When a rover's lifting tray comes down, two of these at its roller end land on the frame and stop it; two a year. The datum is the axis of an M6 x 16 screw that comes down through the tray and the floor of a roller track, 4 mm together. The track is a channel open downward, 11 mm wide inside, with walls 8 mm deep. From its floor to the frame is 83 mm at the hard stop.

A rubber buffer 8 mm across and 12 mm long must stand 3 mm out of the foot and have room to bulge. Lengthwise, a roller in the same track comes within 8.9 mm of the axis. Outward, another track on the frame begins 8 mm away. Each leg takes up to 100 N.

With 100 N to carry, the neighbours decide the shape. It is 15 mm square bar in 6061-T6, 83 mm long. Half of 15 is 7.5 mm, so the roller stops 1.4 mm short of it.

The top must enter an 11 mm channel, so one side is cut back to leave a tenon 10.7 mm wide. The channel's walls then also keep the leg from turning on its single screw. The tenon is 8.5 mm long against walls of 8 mm, so its end seats on the track's floor and the shoulder stays clear.

Cutting one side only moves the leg's body 2.15 mm inward. Its outer face is then 5.35 mm from the axis and passes the frame's track with 2.65 mm to spare; a centred leg would have 0.5 mm. The M6 thread is 16 mm deep. The foot's pocket is 10 mm wide and 9 mm deep, so the buffer stands out 3 mm and can bulge. All cuts are made standing in the vise.

CAD program (CadQuery, mm):

```python
"""Rest leg B. It hangs from z = 0; its tenon stands in the upper track."""

import math
import cadquery as cq

PITCH = {2: 0.4, 3: 0.5, 4: 0.7, 5: 0.8, 6: 1.0, 8: 1.25}
LEAD_IN = 0.4
TRACK_W, TRACK_H, TRACK_WALL = 15, 10, 2
REST_W = 15
REST_L = 85
REST_THREAD = 16
TENON_W, TENON_L = TRACK_W - 2 * TRACK_WALL - 0.3, TRACK_H - TRACK_WALL + 0.5
REST_B_OFFSET = (TENON_W - REST_W) / 2  # the leg stands inward of its tenon, clear of the lower track
BUFFER_SEAT_D = 10
BUFFER_SEAT = 9


def core(d):
    """Tap drill of a metric thread."""
    return round(d - PITCH[d], 2)


def drilled_depth(d, thread):
    """How deep the tap drill goes under a blind thread."""
    return thread + math.ceil(3 * PITCH[d])


def point_of(d):
    """Height of a 118 degree drill point."""
    return d / 2 / math.tan(math.radians(59))


def tapped(d, thread):
    """The room of a blind tapped hole, from the origin down."""
    r, deep = core(d) / 2, drilled_depth(d, thread)
    return (
        cq.Workplane("XZ")
        .polyline([(0, 0), (d / 2, 0), (d / 2, -thread), (r, -thread), (r, -deep), (0, -deep - point_of(2 * r))])
        .close()
        .revolve(360, (0, 0, 0), (0, 1, 0))
    )


leg = (
    cq.Workplane("XY")
    .center(0, REST_B_OFFSET)
    .rect(REST_W, REST_W)
    .extrude(-(REST_L - TRACK_WALL))
    .faces("<Z")
    .workplane(centerOption="CenterOfBoundBox")
    .hole(BUFFER_SEAT_D, BUFFER_SEAT)
    .faces("<Z")
    .edges("%CIRCLE")
    .chamfer(LEAD_IN)
)
shoulder = (
    cq.Workplane("XY")
    .center(0, -(TENON_W + REST_W) / 2)
    .rect(REST_W, REST_W)
    .extrude(-TENON_L)
)

result = leg.cut(shoulder).cut(tapped(6, REST_THREAD))
```
